A spring-applied brake grips its lined disc between a moving plate and a fixed one. This is the fixed one.

Datum: the brake's axis and the friction face. The lining runs from 70 to 90 mm in diameter and presses with 450 N, which brings 7.2 N m of torque. Three spacers of 7.9 mm diameter carry the plate at radius 49.5, at 30, 150 and 270 degrees. M4 screws pass through plate and spacers into the magnet behind. The winding's wire ends stand 7 mm in front of the friction face at 400 V, so nothing may stick out towards them. Two 1.3 mm leads cross the plate at 90 degrees, radius 54. The disc's hub, 54 mm across, turns in the middle, and the housing around has a bore of about 116 mm. 5,000 a year.

With live wire ends close by, a flat plate with sunk screw heads is the right form. It is blanked from 4 mm S235 strip and ground on both sides to 3.8 mm, so that the lining meets a flat face and the disc runs free when the brake opens. That leaves 3.2 mm of air to the wire ends.

The outside is 112 mm, which leaves 2 mm to the housing and 4.25 mm of metal outside each 4.5 mm screw hole. The 57 mm bore clears the hub by 1.5 mm a side.

The countersinks are 9 mm wide and 2.25 mm deep, so about 1.5 mm of straight hole remains over each spacer. They are drilled after grinding, which keeps their depth true to the finished face. A 6 mm notch in the rim passes the leads. The plate is phosphated.

The model, in build123d:

```python
"""Brake plate. z = 0 is the countersunk face, towards the wire ends; the friction face lies on z = 3.8."""

import math
from build123d import *

BRAKE_BORE = 57
BRAKE_PLATE_D = 112
BRAKE_PLATE_T = 3.8
SPACER_CIRCLE = 49.5
SPACER_ANGLES = (30, 150, 270)
LEAD_ANGLE = 90
LEAD_W = 6
LEAD_R = 52


def polar(radius, angle):
    return radius * math.cos(math.radians(angle)), radius * math.sin(math.radians(angle))


SPACERS = [polar(SPACER_CIRCLE, a) for a in SPACER_ANGLES]


def rim_notch(radius, width):
    """A notch along X with a round end about the radius."""
    with BuildSketch() as notch:
        SlotCenterPoint((radius + 10, 0), (radius, 0), width)
    return notch.sketch


with BuildPart() as plate:
    with BuildSketch():
        Circle(BRAKE_PLATE_D / 2)
        Circle(BRAKE_BORE / 2, mode=Mode.SUBTRACT)
        add(rim_notch(LEAD_R - 1, LEAD_W), rotation=LEAD_ANGLE, mode=Mode.SUBTRACT)
    extrude(amount=BRAKE_PLATE_T)
    with Locations(*[Location((x, y, 0), (180, 0, 0)) for x, y in SPACERS]):
        CounterSinkHole(4.5 / 2, 9 / 2, counter_sink_angle=90)

result = plate.part
```
